This ring sits on the rear end of a servo motor's stator. It guides the coils over the teeth and holds their terminals. Datum: shaft axis and stack end, in mm.
- Stack: twelve teeth 5.2 wide, the first at 165°; slot floor at 31.8; two 1.5 holes at radius 33.5, at 45° and 135°.
- Slot insulation stands out 3; the slot wedges must stop there.
- Coils: 0.55 wire, wound from radius 22 to 31.4.
- 24 pins, 1 x 10, at 20.5 along each tooth and 2.2 to either side, tips at height 14. Wire is wrapped on them and soldered.
- Circuit board: rests at height 11 and goes on one way only; 1.8 holes on a 66.4 circle at 75°, 225° and 315°.
- Room: radius 18.5 to 36.
- 110 °C in use.
- 10,000 a year.

Soldering beside the plastic rules out most cheap resins; PPS with 40% glass stands it. Twelve bridges, 24 pins and a ring in one piece call for injection moulding, with the pins set in the mould.

Each tooth gets a bridge 5.1 wide and 4.5 high. Its 1.5 radius lets the wire turn without kinking, and a pocket underneath thins its middle to walls of 1.55 at the sides and 1.8 on top. Its ends stay solid, 4.4 thick under the lip and 4.1 at the ring, so the first mouldings must be cut there and checked for voids.

Inside the coils, a lip from radius 19 to 22 holds the wire back. It is 7.6 wide, which leaves about 1 mm of plastic beside each pin, and 7.5 high, so the pins stand 3.5 deep. Beyond the bridge it starts 3 mm above the stack: the slot insulation fits below, and the wedges run against it.

The outer ring is 69 across and 11 high, as a seat for the board. Three unevenly spaced 1.6 pegs lead the board onto the pins, and two spigots place the ring on the stack.

The part in FreeCAD (millimetres):

```python
"""Terminal former."""

import FreeCAD as App
import Part
from FreeCAD import Vector
from math import cos, radians, sin, tan

INDEX_R, INDEX_D, INDEX_ANGLES = 33.5, 1.5, (45, 135)  # holes for the formers' spigots
SLOTS, FIRST_TOOTH = 12, 165
SLOT_PITCH = 360 / SLOTS
TOOTH_W = 5.2
SLOT_BOTTOM = 31.8
LINER_PROUD = 3
FORMER_D, FORMER_H, FORMER_PLAY, FORMER_DRAFT, SPIGOT_PIN_L = 69, 11, 0.1, 1, 2
BRIDGE_R, BRIDGE_POCKET = 1.5, (7, 2, 2.7)
BRIDGE_H = LINER_PROUD + BRIDGE_R
LIP_IN, LIP_H, TERMINAL_LIP_W = 19, 7.5, 7.6
TERMINAL_AT = 20.5
TERMINAL_PITCH = 4.4
TERMINAL_D = 1
TERMINAL_L = 10
TERMINAL_IN = 3.5
PEG_PCD, PEG_D, PEG_H, PEG_TEETH = 66.4, 1.6, 4, (2, 5, 9)  # unevenly spaced, so the board goes on one way only
COIL_IN = 22
ORIGIN, UP = Vector(0, 0, 0), Vector(0, 0, 1)


def polar(radius, angle):
    return radius * cos(radians(angle)), radius * sin(radians(angle))


def swung(place, angle):
    c, s = polar(1, angle)
    return place[0] * c - place[1] * s, place[0] * s + place[1] * c


def lean(height, angle):
    return height * tan(radians(angle))


TOOTH_ANGLES = [FIRST_TOOTH + k * SLOT_PITCH for k in range(SLOTS)]
SLOT_ANGLES = [angle - SLOT_PITCH / 2 for angle in TOOTH_ANGLES]
INDEX_PLACES = [polar(INDEX_R, angle) for angle in INDEX_ANGLES]
TERMINALS = [(TERMINAL_AT, side * TERMINAL_PITCH / 2) for side in (-1, 1)]  # a coil's start and end
TERMINAL_PLACES = [swung(place, angle) for angle in TOOTH_ANGLES for place in TERMINALS]
PEG_PLACES = [polar(PEG_PCD / 2, TOOTH_ANGLES[k]) for k in PEG_TEETH]


def outline(corners):
    """A closed outline through corners (x, y, z)."""
    points = [Vector(*corner) for corner in corners]
    return Part.makePolygon(points + points[:1])


def half_section(corners):
    """Half a section through the axis, from corners (radius, z)."""
    return Part.Face(outline([(radius, 0, z) for radius, z in corners]))


def lip_outline(lip_w, inset, z):
    x1, x2, y = LIP_IN + inset, COIL_IN - inset, lip_w / 2 - inset
    return outline([(x1, -y, z), (x2, -y, z), (x2, y, z), (x1, y, z)])


def room_outline(apothem, z):
    radius = apothem / cos(radians(SLOT_PITCH / 2))
    return outline([(*polar(radius, angle), z) for angle in SLOT_ANGLES])


def bridge_pocket(x):
    """A slot along X, centred on x, narrowing upwards."""
    length, width, depth = BRIDGE_POCKET
    r1 = width / 2
    r2 = r1 - lean(depth, 2 * FORMER_DRAFT)
    x1, x2 = x - length / 2 + r1, x + length / 2 - r1
    section = outline([(x1, -r1, 0), (x1, r1, 0), (x1, r2, depth), (x1, -r2, depth)])
    middle = Part.Face(section).extrude(Vector(x2 - x1, 0, 0))
    end = Part.makeCone(r1, r2, depth, ORIGIN, UP, 180)
    ends = [
        end.rotated(ORIGIN, UP, 90).translated(Vector(x1, 0, 0)),
        end.rotated(ORIGIN, UP, -90).translated(Vector(x2, 0, 0)),
    ]
    return middle.multiFuse(ends).removeSplitter()


def coil_former(lip_w):
    """A ring with a rounded bridge on each tooth; the bridge's lip keeps the wire off the wedges' room."""
    half, inside = (TOOTH_W - FORMER_PLAY) / 2, SLOT_BOTTOM + FORMER_PLAY / 2

    bridge = Part.makeBox(inside + 1 - LIP_IN, 2 * half, BRIDGE_H, Vector(LIP_IN, -half, 0))
    long_top_edges = [
        e for e in bridge.Edges
        if abs(e.CenterOfMass.z - BRIDGE_H) < 1e-4 and abs(e.CenterOfMass.y) > half / 2
    ]
    bridge = bridge.makeFillet(BRIDGE_R, long_top_edges)
    lip = Part.makeLoft([
        lip_outline(lip_w, 0, LINER_PROUD),
        lip_outline(lip_w, lean(LIP_H - LINER_PROUD, FORMER_DRAFT), LIP_H),
    ], True, True)
    tooth = bridge.fuse(lip).removeSplitter()
    tooth = tooth.cut(bridge_pocket((COIL_IN + inside) / 2))

    ring = Part.makeCone(FORMER_D / 2, FORMER_D / 2 - lean(FORMER_H, FORMER_DRAFT / 2), FORMER_H)
    room = Part.makeLoft([
        room_outline(inside, 0),
        room_outline(inside + lean(FORMER_H, FORMER_DRAFT), FORMER_H),
    ], True, True)
    teeth = [tooth.rotated(ORIGIN, UP, angle) for angle in TOOTH_ANGLES]
    spigots = [
        Part.makeCone(INDEX_D / 2 - 0.25, (INDEX_D - FORMER_PLAY) / 2, SPIGOT_PIN_L, Vector(x, y, -SPIGOT_PIN_L))
        for x, y in INDEX_PLACES
    ]
    return ring.cut(room).multiFuse(teeth + spigots).removeSplitter()


def terminal_pins():
    """The inserts of the terminal former, in their places."""
    pin = make_terminal_pin()
    return [pin.translated(Vector(x, y, LIP_H - TERMINAL_IN)) for x, y in TERMINAL_PLACES]


def terminal_former_outside():
    """At the rear the lips are wide: they stop the wedges and carry the terminal pins. Three pegs lead the board onto these."""
    peg = half_section([(0, 0), (PEG_D / 2, 0), (PEG_D / 2 - 0.05, PEG_H - 0.8), (PEG_D / 2 - 0.35, PEG_H), (0, PEG_H)]).revolve(ORIGIN, UP, 360)
    pegs = [peg.translated(Vector(x, y, FORMER_H)) for x, y in PEG_PLACES]
    return coil_former(TERMINAL_LIP_W).multiFuse(pegs).removeSplitter()


def make_terminal_pin():
    return half_section([(0, 0), (0.35, 0), (TERMINAL_D / 2, 0.3), (TERMINAL_D / 2, TERMINAL_L - 0.8), (0.2, TERMINAL_L), (0, TERMINAL_L)]).revolve(ORIGIN, UP, 360)


result = terminal_former_outside().cut(terminal_pins()).removeSplitter()
Part.show(result)
```
